The upper arm of a field robot has two flat members of phenolic laminate, tied together by three thin metal rods. Each rod end needs a seat on its member.

- Rod: 6 mm across, with an M3 thread in its end.
- The M3 screw comes through the member from outside and draws the rod tight, with about 1 kN.
- The rod's end must stop 2 mm from the member's face.
- On one member the seat stands on a solid rib 18 mm wide, with thin skins beside it.
- The rod must stand square to the member, and must not wander when the arm is knocked.
- Laminate creeps under high pressure, so keep the pressure on it below 20 MPa.
- Twelve a year.

A bare 6 mm rod with a screw hole would press on the laminate with 1,000 N over 19 mm², or 52 MPa. A wider foot is the point of this part.

At 12 mm across, less its edge chamfer and a 3.4 mm screw hole, the collar's face has 89 mm². That brings the pressure down to 11 MPa, and the foot still sits wholly on the 18 mm rib.

The floor is 2 mm thick, as the rod's stop asks. Above it a socket of 6.1 mm, 6 mm deep, takes the rod. Its length of one rod diameter keeps the rod square while the screw is tightened, and holds it sideways afterwards. A small chamfer leads the rod in.

It is a simple turned piece: drilled, bored flat at the socket's floor and parted off from 6061 bar, then tumbled. A drill's point alone would leave a cone there, and the rod's end would bear on its rim only. Both ends of every rod use the same one.

CAD program (CadQuery, mm):

```python
"""Strut collar."""

import cadquery as cq

CLEAR = {2: 2.4, 2.5: 2.9, 3: 3.4, 4: 4.5, 5: 5.5, 6: 6.6}
LEAD_IN = 0.4
STRUT_D = 6
COLLAR_FLOOR = 2
COLLAR_D, COLLAR_H = 12, 8

collar = (
    cq.Workplane("XY")
    .circle(COLLAR_D / 2)
    .extrude(COLLAR_H)
    .edges("%CIRCLE")
    .chamfer(LEAD_IN)
    .faces(">Z")
    .workplane(origin=(0, 0, COLLAR_H))
    .cboreHole(CLEAR[3], STRUT_D + 0.1, COLLAR_H - COLLAR_FLOOR)
    .faces(">Z")
    .edges(cq.selectors.RadiusNthSelector(0))
    .chamfer(LEAD_IN)
)

result = collar
```
